Top member of an air shower's door frame. Origin: mid-doorway, outer face, ceiling height; x right, y inward, depths downward.

- Jambs: reveals at x ±362; their stops project 22 mm further, from y 45 to 75.
- Leaf: 40 mm thick, top edge 45 mm deep, opens outward; 5 mm behind it for a seal.
- Ceiling: M5 threads at y 87, x -280, -90 and 320.
- Lock magnet: top face 60 mm deep; M4 screws at x 125 and 275, y 61, into a tapped plate 190 x 19 x 4 mm; lead at x 200. Pulls outward with 1,800 N, 79 mm deep.
- Door contact: 2.9 mm tapping screws at x 23 and 57, y 61; lead at x 40.
- Closer shoe: M5 screws at x -154 and -116, 18 mm deep, into a plate 120 x 20 x 5 mm.
- Lead collars: 10 mm.
- Wiped with isopropanol.
- 600 a year.

One folded strip of 1.5 mm stainless steel 304 forms the face, the rebate, the stop and the screw flange. It needs no paint under alcohol.

The face is 38 mm high, which leaves 7 mm above the leaf. The rebate is 45 mm deep: 40 for the leaf and 5 for the seal. The stop then drops 22 mm and laps the leaf's top by 15 mm.

The stop's underside is 30 mm wide. Between the 3 mm inside radii, 21 mm stays flat, enough for the magnet's 19 mm plate. The magnet pulls 19 mm below it, a twist of 1,800 × 19 = 34 N·m on the underside. About the ceiling the lever is 79 mm, and the twist 1,800 × 79 = 142 N·m. A rear web and a 20 mm flange screwed to the ceiling help to hold that.

Magnet and shoe have clearance holes, since their threads are in the plates behind. The contact's light screws cut into 2.3 mm pilot holes. Two 11 mm holes pass the leads.

The strip is 724 mm long. Its ends are cut back 22 mm from y 42 inward, so the jambs' stops run past, and are welded to the jambs.

The model, in FreeCAD:

```python
"""Header."""

import FreeCAD as App
import Part
from FreeCAD import Vector

PASSAGE = 800
CEILING = 2100
STIFF = 1.5
LONG_BEND = 3  # inside radius of the folds
FLANGE = 20
CLEAR = {3: 3.4, 4: 4.5, 5: 5.5, 6: 6.6, 10: 11}  # clearance holes
SMALL_PILOT = 2.3
FRAME_FACE, FRAME_DEPTH, REBATE, STOP = 38, 75, 45, 22
DOORWAY = PASSAGE / 2 - FRAME_FACE
FRAME_SCREW_Y = FRAME_DEPTH + 12
HEADER_SCREW_X = (-280, -90, 320)
SHOE_X, SHOE_Z, SHOE_PITCH = -135, 2082, 38
LOCK_X = 200
LOCK_PITCH = 150
LOCK_SCREW_Y = 61
REED_X = 40
REED_PITCH = 34
REED_Y = 61
HEADER_PORTS = [(LOCK_X, LOCK_SCREW_Y), (REED_X, REED_Y)]
LEAD_HOLE = 11


def row_of(count, pitch):
    return [pitch * (k - (count - 1) / 2) for k in range(count)]


LOCK_HOLES, REED_HOLES, SHOE_HOLES = row_of(2, LOCK_PITCH), row_of(2, REED_PITCH), row_of(2, SHOE_PITCH)


def block(x, y, z):
    """A box between two values on each axis."""
    low = Vector(min(x), min(y), min(z))
    return Part.makeBox(*(abs(b - a) for a, b in (x, y, z)), low)


def holes(points, axis, d, depth=4):
    """Cutters for round holes along axis, reaching depth to either side of the points."""
    return [Part.makeCylinder(d / 2, 2 * depth, p - axis * depth, axis) for p in points]


def bent(points, radii):
    """The edges of a line through points, its square corners rounded."""
    edges, start = [], points[0]
    for before, corner, after, r in zip(points, points[1:], points[2:], radii):
        a, b = (before - corner).normalize(), (after - corner).normalize()
        first, last = corner + a * r, corner + b * r
        middle = corner + (a + b) * r - (a + b).normalize() * r
        edges.append(Part.LineSegment(start, first).toShape())
        edges.append(Part.Arc(first, middle, last).toShape())
        start = last
    edges.append(Part.LineSegment(start, points[-1]).toShape())
    return edges


def folded(path, t, r):
    """The section of a sheet with square folds that lies to the left of path. r: inside radius."""
    points = [Vector(x, y, 0) for x, y in path]
    ways = [(b - a).normalize() for a, b in zip(points, points[1:])]
    lefts = [Vector(-w.y, w.x, 0) for w in ways]
    other = [p + (a + b) * (t / (1 + a.dot(b))) for p, a, b in zip(points, lefts[:1] + lefts, lefts + lefts[-1:])]
    turns_left = [a.cross(b).z > 0 for a, b in zip(ways, ways[1:])]
    edges = bent(points, [r + t if left else r for left in turns_left])
    edges.append(Part.LineSegment(points[-1], other[-1]).toShape())
    edges += bent(other[::-1], [r if left else r + t for left in reversed(turns_left)])
    edges.append(Part.LineSegment(other[0], points[0]).toShape())
    return Part.Face(Part.Wire(edges))


FRAME_SECTION = [(0, 0), (FRAME_FACE, 0), (FRAME_FACE, REBATE), (FRAME_FACE + STOP, REBATE), (FRAME_FACE + STOP, FRAME_DEPTH),
                 (STIFF, FRAME_DEPTH), (STIFF, FRAME_DEPTH + FLANGE)]

# The header lies along Z; X runs down from the ceiling.
X, Y = Vector(1, 0, 0), Vector(0, 1, 0)
soffit = FRAME_FACE + STOP

section = folded(FRAME_SECTION, STIFF, LONG_BEND)
section.translate(Vector(0, 0, -DOORWAY))
sheet = section.extrude(Vector(0, 0, 2 * DOORWAY))

cuts = []
for side in (-1, 1):  # coped round the jambs' stops
    cuts.append(block((0, FRAME_FACE + STOP), (REBATE - LONG_BEND, FRAME_DEPTH + FLANGE), (side * (DOORWAY - STOP), side * DOORWAY)))
cuts += holes([Vector(CEILING - SHOE_Z, 0, SHOE_X + x) for x in SHOE_HOLES], Y, CLEAR[5])
cuts += holes([Vector(0, FRAME_SCREW_Y, x) for x in HEADER_SCREW_X], X, CLEAR[5])
cuts += holes([Vector(soffit, LOCK_SCREW_Y, LOCK_X + x) for x in LOCK_HOLES], X, CLEAR[4])
cuts += holes([Vector(soffit, REED_Y, REED_X + x) for x in REED_HOLES], X, SMALL_PILOT)
cuts += holes([Vector(soffit, y, x) for x, y in HEADER_PORTS], X, LEAD_HOLE)

result = sheet.cut(cuts)
Part.show(result)
```
